In a small chemical pump the motor drives the impeller by magnets, and this part stands between them as the wall that keeps the liquid in, at 2 bar; 40,000 a year are needed. From the pump casing's end face, the casing has a recess 48 mm across and 2.6 mm deep that steps to 45.4 mm, and four screws on a 60 mm circle clamp casing, can and motor. On the wet side a 21 mm magnet ring turns from 1 to 14 mm beyond that face, round a fixed 4 mm spindle that this part must hold; on the dry side a magnet cup of 27.2 mm bore turns, its floor at 24.6 mm.

The magnets work through this wall, so it must be thin and must not conduct: a metal wall would heat up from eddy currents. I mould it in PP-GF30, which stands the chemicals.

The cup is 26.4 mm across at its root with a 1.5 mm wall, and ends at 24 mm. That leaves 0.4 mm or more to the turning cup outside and about 1 mm to the magnet ring inside. At 2 bar the wall sees 0.2 × 11.7 / 1.5 = 1.6 MPa.

A boss inside the closed end has a 3.96 mm hole, 7 mm deep, into which the spindle is pressed. The hole stops short of the 2 mm end wall, so nothing leaks along it.

The 3 mm flange has four ears for the screws. Its spigot, 44.8 mm across, leaves a 1.6 mm gap in the casing's recess, which squeezes a 2 mm O-ring by 20%. That static ring is the only seal.

CAD program (CadQuery, mm):

```python
"""Pump can. Parts the liquid from the motor's magnets; an O-ring on its spigot is the pump's only seal.
The casing's end face lies at z = 32, and the can's closed end points to +z."""

from math import radians, tan
import cadquery as cq

DRAFT = 1.0
FINE_DRAFT = 0.6                      # on the cup's wall, inside and out
VOLUTE_D = 54
VOLUTE_BORE = 48
VOLUTE_END = 32
PUMP_BOLT_R = 30
CAN_D = 26
CAN_WALL = 1.5
CAN_END = 56
SPINDLE_D = 4


def level(z):
    return cq.Workplane("XY", origin=(0, 0, z))


def turn(profile):
    """Revolves a profile of (radius, height) corners about z."""
    return cq.Workplane("XZ").polyline(profile).close().revolve(360, (0, 0, 0), (0, 1, 0))


def drafted(radius, length, draft):
    return radius - length * tan(radians(draft))


CAN_FLANGE = VOLUTE_END + 3

room = VOLUTE_BORE / 2
outer_r = CAN_D / 2 + 0.2
inner_r = CAN_D / 2 - CAN_WALL + 0.2
ceiling = CAN_END - 2

flange = level(VOLUTE_END).circle(VOLUTE_D / 2).extrude(CAN_FLANGE - VOLUTE_END)
lugs = level(VOLUTE_END).polarArray(PUMP_BOLT_R, 45, 360, 4).circle(4.5).extrude(CAN_FLANGE - VOLUTE_END)
spigot = level(VOLUTE_END - 3).circle(room - 1.6).circle(room - 4).extrude(3)
cup = turn([
    (0, CAN_FLANGE),
    (outer_r, CAN_FLANGE),
    (drafted(outer_r, CAN_END - CAN_FLANGE, FINE_DRAFT), CAN_END),
    (0, CAN_END),
])
# the cup's inside, with the spindle's boss left standing on its closed end
cavity = turn([
    (0, VOLUTE_END),
    (inner_r, VOLUTE_END),
    (drafted(inner_r, ceiling - VOLUTE_END, FINE_DRAFT), ceiling),
    (4.2, ceiling),
    (drafted(4.2, 7, DRAFT), ceiling - 7),
    (0, ceiling - 7),
])

can = flange.union(lugs).union(spigot).union(cup).cut(cavity)

# inside corners at the cup's foot, and around its closed end and the boss
corners = cq.selectors.BoxSelector(
    (-15, -15, CAN_FLANGE - 0.5), (15, 15, CAN_FLANGE + 0.5), boundingbox=True
) + cq.selectors.BoxSelector(
    (-15, -15, ceiling - 0.5), (15, 15, ceiling + 0.5), boundingbox=True
)
can = can.edges(corners).fillet(1)

can = can.cut(level(CAN_END - 9).circle((SPINDLE_D - 0.04) / 2).extrude(7))
can = can.cut(level(VOLUTE_END).polarArray(PUMP_BOLT_R, 45, 360, 4).circle(2).extrude(3))

result = can
```
